Halfway up a delivery robot's open rack, this shelf holds 15 kg of bags and boxes that staff slide on and off by hand. Measured from the centre of its top face, four 25 mm tube posts run up through it at (±247, ±281). Frame members 20 mm wide and 10 high run across between the posts, right under the sheet at y ±281, and a stiffening rib 12 mm high will be welded along the middle underneath; both should be out of sight from the side. The shelf may cover at most 600 x 700 mm and should take little height from the bay below. It gets wiped every day, so it needs a surface that neither rusts nor sheds, and no sharp edges or corners at hip height. Plan for 200 a year.

Thin sheet is enough once its rim is folded, because rib and frame members carry the middle and the ends. I use 1.2 mm 304, which needs no paint, and make the shelf 532 x 600 mm.

All four edges fold down by 14 mm. That hides the members, whose underside is 11.2 mm below the top, and the rib at 13.2, and leaves the top flat for sliding. The folds also put a round bend where hands pass.

Four folds can't meet in a rounded corner on a brake. The folds therefore stop 12 mm short, the top sheet ends there in a 12 mm quarter round, and small reliefs free the bends. Separate rolled strips are welded in to close the corners.

The posts pass through 25.3 mm holes, close enough for a thin TIG weld. The sheet is too large to handle easily in a barrel, so brushing gives its finish and rounds the cut edges by 0.3 mm.

CAD program (build123d, mm):

```python
"""Middle shelf."""

import math
from build123d import *

EDGE_BREAK = 0.3
RACK_W, RACK_L, POST_INSET = 532, 600, 19
SHELF_T = 1.2
SHELF_EDGE = 14
CORNER_R = 12
POST_D = 25
POST_PLAY = 0.3
POST_X, POST_Y = RACK_W / 2 - POST_INSET, RACK_L / 2 - POST_INSET
POSTS = [(a * POST_X, b * POST_Y) for b in (-1, 1) for a in (1, -1)]


def holes(points, d, plane=Plane.XY, depth=200):
    """Round holes at points of a plane, depth to each side of it."""
    with Locations(plane):
        with Locations(*points):
            Cylinder(d / 2, 2 * depth, mode=Mode.SUBTRACT)


def folded(plane, middle, t):
    """Section of sheet t thick along its middle line, bent with an inner radius of t."""
    points = [Vector(p) for p in middle]
    normals = [(b - a).normalized().cross(Vector(0, 0, -1)) for a, b in zip(points, points[1:])]
    pairs = list(zip(normals[:1] + normals, normals + normals[-1:]))
    mitres = [(a + b) * (t / 2 / (1 + a.dot(b))) for a, b in pairs]
    with BuildSketch(plane) as section:
        with BuildLine():
            Polyline(*[p + m for p, m in zip(points, mitres)], *[p - m for p, m in zip(points, mitres)][::-1], close=True)
        make_face()
        for p, m, (a, b) in list(zip(points, mitres, pairs))[1:-1]:
            inward = m * math.copysign(1, a.cross(b).Z)
            fillet(section.vertices().sort_by_distance(p + inward)[0], t)
            fillet(section.vertices().sort_by_distance(p - inward)[0], 2 * t)
    return section.sketch


def channel(plane, width, height, t):
    """U section with its back on the plane's x axis; a negative height folds the legs down."""
    x, back = (width - t) / 2, math.copysign(t / 2, height)
    return folded(plane, [(-x, height), (-x, back), (x, back), (x, height)], t)


def brush(sheet, t, radius):
    """Rounds the edges where the cut faces of a sheet t thick meet its two sides. A radius of 0 leaves it as it comes off the brake."""
    cut = sheet.faces().filter_by(lambda face: 2 * face.area < t * sum(edge.length for edge in face.edges()))
    if radius:
        fillet(cut.edges() & (sheet.faces() - cut).edges(), radius)


CORNERS = [Location((a * (RACK_W / 2 - CORNER_R), b * (RACK_L / 2 - CORNER_R), 0), (0, 0, 90 * k)) for k, (a, b) in enumerate(((1, 1), (-1, 1), (-1, -1), (1, -1)))]


def shelf():
    """Sheet with its four edges folded down; its top is z = 0."""
    t = SHELF_T
    with BuildPart() as sheet:
        extrude(channel(Plane.XZ, RACK_W, -SHELF_EDGE, t), amount=RACK_L / 2 - CORNER_R, both=True)
        extrude(channel(Plane.YZ, RACK_L, -SHELF_EDGE, t), amount=RACK_W / 2 - CORNER_R, both=True)
        with BuildSketch():
            with Locations(*CORNERS):
                Circle(CORNER_R, align=None)
                for relief in ((CORNER_R - 2.5 * t, 0, 3 * t, t), (0, CORNER_R - 2.5 * t, t, 3 * t)):  # left open beside the bends
                    with Locations(relief[:2]):
                        Rectangle(*relief[2:], align=(Align.MIN, Align.MIN), mode=Mode.SUBTRACT)
                Rectangle(3 * CORNER_R, CORNER_R, align=(Align.CENTER, Align.MAX), mode=Mode.SUBTRACT)
                Rectangle(CORNER_R, 3 * CORNER_R, align=(Align.MAX, Align.CENTER), mode=Mode.SUBTRACT)
        extrude(amount=-t)
    return sheet.part


edge = EDGE_BREAK

with BuildPart() as middle:
    add(shelf())
    brush(middle, SHELF_T, edge)
    holes(POSTS, POST_D + POST_PLAY)

result = middle.part
```
